- Pivot of the driven thumb in a powered hand.
- The frame is two steel plates, each 2 mm thick, 20 mm apart inside, with 4 mm holes in line.
- Between them the thumb turns on a bronze bush of 4 mm bore and 19.5 mm length.
- The axle is pushed in from the little finger's side. At the other end an M2.5 screw, 5 mm long under an 8.5 mm head, keeps it in.
- The thumb swings 44° at each grip. In an overload it bears on the axle with about 510 N, at worst nearly all of it at the screw's end.
- The plates must not be pinched onto the bush.
- Sweat may get in if the glove tears.
- 400 a year, to be taken out with a screwdriver.

The bush almost fills the gap between the plates, so the axle is sheared rather than bent. At worst the far plate's side takes nearly all of the 510 N.

It is turned from 420 stainless, which resists sweat and can be hardened against wear. The shank is 3.97 mm, which runs freely in the 4 mm bush.

The shank is 24.3 mm long, against 24 mm over both plates. The screw therefore tightens on the axle's end and leaves 0.3 mm of float instead of squeezing the frame.

The M2.5 thread is 6 mm deep and passes under the far plate. Shear is highest there: 510 / (12.4 − 4.9) = 68 MPa. That plate's hole sees 510 / (4 × 2) = 64 MPa, which mild steel plate carries.

The head is 7 mm across and 1.8 mm high, rounded to 1 mm, with a 1.5 mm slot for the screwdriver.

The model, in CadQuery:

```python
"""Thumb axle."""

import cadquery as cq

RUN = 0.03
PITCH = 0.45
SCREW = 2.5
LEAD_IN = 0.3
FRAME_INSIDE, PLATE_T = 20, 2
AXLE = 4
AXLE_HEAD_T = 1.8
HEAD_SLOT = (1.5, 0.8)
AXLE_SCREW_L = 5
THUMB_AXLE_HEAD = 7


def tapped_hole(d, depth):
    """Blind threads; the core hole runs three pitches further and ends in the drill's point."""
    core = d - PITCH
    core_depth = depth + 3 * PITCH
    return (
        cq.Workplane("XZ")
        .polyline([
            (0, 0),
            (d / 2, 0),
            (d / 2, depth),
            (core / 2, depth),
            (core / 2, core_depth),
            (0, core_depth + 0.3 * core),
        ])
        .close()
        .revolve(360, (0, 0, 0), (0, 1, 0))
    )


THUMB_AXLE_GRIP = FRAME_INSIDE + 2 * PLATE_T + 0.3
AXLE_THREAD = AXLE_SCREW_L + 1

axle_r = (AXLE - RUN) / 2
head_r = THUMB_AXLE_HEAD / 2
head_fillet = 1

axle = (
    cq.Workplane("XZ")
    .moveTo(0, -THUMB_AXLE_GRIP)
    .lineTo(axle_r - LEAD_IN, -THUMB_AXLE_GRIP)
    .lineTo(axle_r, -THUMB_AXLE_GRIP + LEAD_IN)
    .lineTo(axle_r, 0)
    .lineTo(head_r, 0)
    .lineTo(head_r, AXLE_HEAD_T - head_fillet)
    .tangentArcPoint((-head_fillet, head_fillet), relative=True)
    .lineTo(0, AXLE_HEAD_T)
    .close()
    .revolve(360, (0, 0, 0), (0, 1, 0))
)

axle = axle.cut(tapped_hole(SCREW, AXLE_THREAD).translate((0, 0, -THUMB_AXLE_GRIP)))

head_slot = (
    cq.Workplane("XY")
    .box(20, *HEAD_SLOT, centered=(True, True, False))
    .translate((0, 0, AXLE_HEAD_T - HEAD_SLOT[1]))
)

result = axle.cut(head_slot)
```
